The seal between a steel door and an outdoor box has to keep out hose water and dust (IP66) from −30 to 60 °C. It is fixed to the door's inside face. All positions are from the door's edges; the door is 1,270 × 914 mm.

The box's sealing lip lies from 22 to 35 mm in, flat as far as 31, with square corners inside and out. When shut, lip and door are 6 mm apart. The door is thin and can bow, which opens that gap by up to 1.3 mm. Hinge parts and their welds reach to 20 mm in, and latch washers begin at 38.

Hinges and latches together can press the door on with 640 N at most. 800 doors a year.

The closing force decides the material. The loop is about 4.13 m long and is pressed roughly 12 mm wide, so soft, skinned polyurethane foam of 10 kPa needs about 500 N. A firmer seal would pass 640 N and bow the door further.

The bead is 14 mm wide and 10 mm high. It is squeezed by 40% at a 6 mm gap, and still by 27% where the door bows. Its shoulders are rounded to 6.5 mm, so it meets the lip with a narrow crown.

Its middle runs 27 mm from the door's edge, over the flat of the lip. That puts the bead between 20 and 34 mm, clear of hinges and latches.

At the corners the middle line turns on a 10 mm radius. With 30 mm it would cut across the corner of the opening and leave the lip. The foam is moulded as one loop, without a joint that could leak, and bonded on over its whole base.

The model, in CadQuery:

```python
"""Door gasket. One seamless bead of soft, skinned polyurethane foam, 10 kPa at 25% squeeze; a harder one would bow the door off the lip. The origin is in the middle of the door's inside face, with z toward the box."""

import cadquery as cq

LENGTH = 1270
HEIGHT = 914
GASKET_W = 14
GASKET_H = 10
GASKET_CROWN = 6.5  # radius of the bead's shoulders
GASKET_IN, GASKET_R = 27, 10  # middle of the bead from the door's edge, and its corner radius, which keeps it on the lip's square corners

loop_length = LENGTH - 2 * GASKET_IN
loop_height = HEIGHT - 2 * GASKET_IN

opening = (
    cq.Workplane("XY")
    .rect(loop_length - GASKET_W, loop_height - GASKET_W)
    .extrude(GASKET_H)
    .edges("|Z")
    .fillet(GASKET_R - GASKET_W / 2)
)
gasket = (
    cq.Workplane("XY")
    .rect(loop_length + GASKET_W, loop_height + GASKET_W)
    .extrude(GASKET_H)
    .edges("|Z")
    .fillet(GASKET_R + GASKET_W / 2)
    .cut(opening)
    .faces(">Z")
    .edges()
    .fillet(GASKET_CROWN)
)

result = gasket
```
